- Fills the gap between a two-part metal band and the painted hull it clamps, so that the band can't slide or scratch.
- Hull seat: 80 mm diameter, level along the band's width.
- Lower band half: 18 mm wide, inside radius 41.4 mm, curved through 160°. The upper half lies directly on the hull.
- The ears of both halves close on each other, so the gap stays at 1.4 mm whatever the screws do.
- Hull diameter and paint vary a little.
- Always wet in use.
- One per robot, 150 robots a year.

The screws close the band's ears metal to metal, so the grip on the hull has to come from something springy in the 1.4 mm gap. A strip of self-adhesive closed-cell foam does that and doesn't soak up water.

At 2 mm thick it is squeezed by 0.6 mm, or 30%. That leaves room for changes in hull and paint: a gap that is 0.2 mm wider still squeezes it by 20%.

The strip is 16 mm wide, 1 mm inside the band's edge on each side, so it can bulge without showing. It covers 140° of the band's 160° and stops 10° short of each bend, where it could be pinched. Measured along its middle that is about 99 mm. It is laser-cut flat, without a die, and pressed into the curve by hand.

The part in CadQuery (millimetres):

```python
"""Band liner. It starts at its origin and curls upward."""

import math
import cadquery as cq

BAND_R = 40
LINER_W, LINER_T, LINER_FITTED, LINER_ARC = 16, 2, 1.4, 140  # the ears close on each other and squeeze a foam liner in the lower half by 30%
LINER_R = BAND_R - (LINER_T - LINER_FITTED) / 2
OUTER_R = LINER_R + LINER_T


def at(radius, angle):
    """A point of the section, at an angle along the curl from its start."""
    a = math.radians(angle)
    return radius * math.sin(a), OUTER_R - radius * math.cos(a)


liner = (
    cq.Workplane("XZ")
    .moveTo(*at(OUTER_R, 0))
    .threePointArc(at(OUTER_R, LINER_ARC / 2), at(OUTER_R, LINER_ARC))
    .lineTo(*at(LINER_R, LINER_ARC))
    .threePointArc(at(LINER_R, LINER_ARC / 2), at(LINER_R, 0))
    .close()
    .extrude(LINER_W / 2, both=True)
)

result = liner
```
